- Links a moving rack to the slide that loads a tape cartridge. A spring pulls the slide rearward against this link; on the way out, the link pushes the slide forward.
- Datum: the drive's mid-width (x), the front panel's rear edge with the rack fully forward (y), the deck's top (z).
- Rack: two bosses with their tops at z 6.2 and pilot holes at x 63.1, y 15.5 and 25.5.
- Slide: its rear edge is at y 39, z 24.0 to 25.4, and reaches out to x 60.1.
- Spring: 5.4 mm across, hooks on at x 63.2, y 67, z 18.4 and pulls forward with up to 14 N. Its front end is on the slide at x 63.2, y 12, z 24.7.
- A user's push on the cartridge reaches the slide's edge as 40 N rearward.
- The whole travels 68.4 mm rearward. The spring's end then lies over a gear whose top is at z 14.9.
- Mounting screws end at x 67, z 14.8.
- Indoor air; 50,000 a year.

The load has to climb from the rack's bosses to the slide's edge, 18 mm higher, in a narrow lane beside the mechanism. A single stamping of 0.8 mm steel HC420LA, nickelled, does this.

A flat foot takes two screws, and a strip of it, 3 mm wide, runs on behind them to y 36 on the same bend. The upright plate ends in a channel 15 mm long, whose front edge meets the slide at y 39. An ear at the rear has a 1.6 mm hole for the spring. The ear starts at z 15.9, so it passes 1.0 mm over the gear.

With the plate's outer face at x 67, a mounting screw at its full depth would touch it, so the face is at x 66.7. The spring runs only 0.3 mm from the plate, so its hole in the ear is at x 62.9. The slide's designer is asked to move the slide's hole there too, 0.3 mm inward.

The slide pushes 6.9 mm inboard of the plate, whose neck is 10.2 mm high just behind the screws. Without the strip, the neck would carry 40 x 6.9/(10.2 x 0.8²/6) = 254 MPa. The push also lies 10.4 mm above the neck's middle, which adds 40 x 10.4/(0.8 x 10.2²/6) = 30 MPa, and the pull itself adds 5 MPa: 289 MPa in all. DC01 can yield at 140 MPa, so the neck would bend. Even in a stronger steel, its 10.7 mm up to the channel would turn by 40 x 6.9 x 10.7/(210,000 x 10.2 x 0.8³/12) = 0.032 rad. That swings the channel's rear end, 20 mm on, out by 0.6 mm, past the 0.3 mm to the screws.

The strip leaves only 3 mm of plate bare before the channel, where it is 13.2 mm high. This turns by 40 x 6.9 x 3/(210,000 x 13.2 x 0.8³/12) = 0.007 rad, or 0.12 mm at the channel's rear end. The part with the strip adds 0.06 mm, so the plate stays clear of the screws. The strip can't run on to the channel: with the rack at the rear, it ends 0.5 mm from the gear plate. The bare part still carries 40 x 6.9/(13.2 x 0.8²/6) = 196 MPa, and the push's height and the pull add 15 and 4 MPa: 215 MPa in all. So the sheet is HC420LA, which yields at 420 MPa or more.

The model, in CadQuery:

```python
"""Rack bracket. z = 0 lies 7.6 mm below the deck's top."""

import math

import cadquery as cq

WIDTH = 146
SHEET = 1
BASE = 0.6
SCREW_ROOM = WIDTH / 2 - 6  # the bay's screws may enter 6
SCREW_GAP = 0.3  # from their ends to the plate
UNDER = BASE + 6
DECK = UNDER + SHEET
RAIL_Z = 33.2
BAR_T = 0.8  # HC420LA; DC01 would yield behind the foot
SLIDE_TOP = RAIL_Z - 0.2
SPRING_X, SPRING_Y, SPRING_END, PUSH_Y = 62.9, (12, 67), 26, 39  # the slide's hole for the spring has to move to this x too
BRACKET_Z, BRACKET_SCREWS = DECK + 6.2, [(63.1, y) for y in (15.5, 25.5)]
STRIP_W, STRIP_END = 3, 36  # the foot runs on this wide to stiffen the neck, and ends short of the gear plate


def folded(points, t, plane, start, end):
    """Sheet of thickness t, left of the line through points, bent square at a radius of t and extruded along the plane's normal."""
    normals = [((a[1] - b[1]) / math.dist(a, b), (b[0] - a[0]) / math.dist(a, b)) for a, b in zip(points, points[1:])]
    inside = [(p[0] + t * (m[0] + n[0]), p[1] + t * (m[1] + n[1]))
              for p, m, n in zip(points, [(0, 0)] + normals, normals + [(0, 0)])]
    base = cq.Workplane(plane).workplane(offset=start)
    sheet = base.polyline(points + inside[::-1]).close().extrude(end - start)
    for outer, inner in zip(points[1:-1], inside[1:-1]):
        for corner, radius in ((inner, t), (outer, 2 * t)):
            middle = base.plane.toWorldCoords((corner[0], corner[1], (end - start) / 2))
            sheet = sheet.edges(cq.selectors.NearestToPointSelector(middle.toTuple())).fillet(radius)
    return sheet


x, t, top, (front, rear), hook = SCREW_ROOM - SCREW_GAP, BAR_T, SLIDE_TOP, (PUSH_Y, PUSH_Y + 15), SPRING_Y[1] + BAR_T
foot, ear = (BRACKET_SCREWS[0][1] - 2.8, BRACKET_SCREWS[1][1] + 2.8), (SPRING_END - 2.5, SPRING_END + 2.5)

result = (
    cq.Workplane("YZ")
    .workplane(offset=x - t)
    .polyline([(foot[0], BRACKET_Z + 3), (front + 5, BRACKET_Z + 3), (rear - 3.5, ear[0]), (hook - 3, ear[0]), (hook - 3, ear[1]), (rear, ear[1]),
               (rear, top - 3), (front - 3, top - 3), (foot[0], BRACKET_Z + 7)])
    .close()
    .extrude(t)
    .union(folded([(60.6, BRACKET_Z), (x, BRACKET_Z), (x, BRACKET_Z + 4)], t, "XZ", -foot[1], -foot[0]))
    .union(folded([(x - STRIP_W, BRACKET_Z), (x, BRACKET_Z), (x, BRACKET_Z + 4)], t, "XZ", -STRIP_END, -foot[1]))
    .union(folded([(x, top - 4), (x, top), (58.6, top), (58.6, top - 5)], t, "XZ", -rear, -front))
    .union(folded([(x, hook - 4), (x, hook), (SPRING_X - 2.3, hook)], t, "XY", *ear))
    .cut(cq.Workplane("XY").workplane(offset=BRACKET_Z).pushPoints(BRACKET_SCREWS).circle(2.4 / 2).extrude(t))
    .cut(cq.Workplane("XZ").workplane(offset=-hook).pushPoints([(SPRING_X, SPRING_END)]).circle(1.6 / 2).extrude(t))
)
```
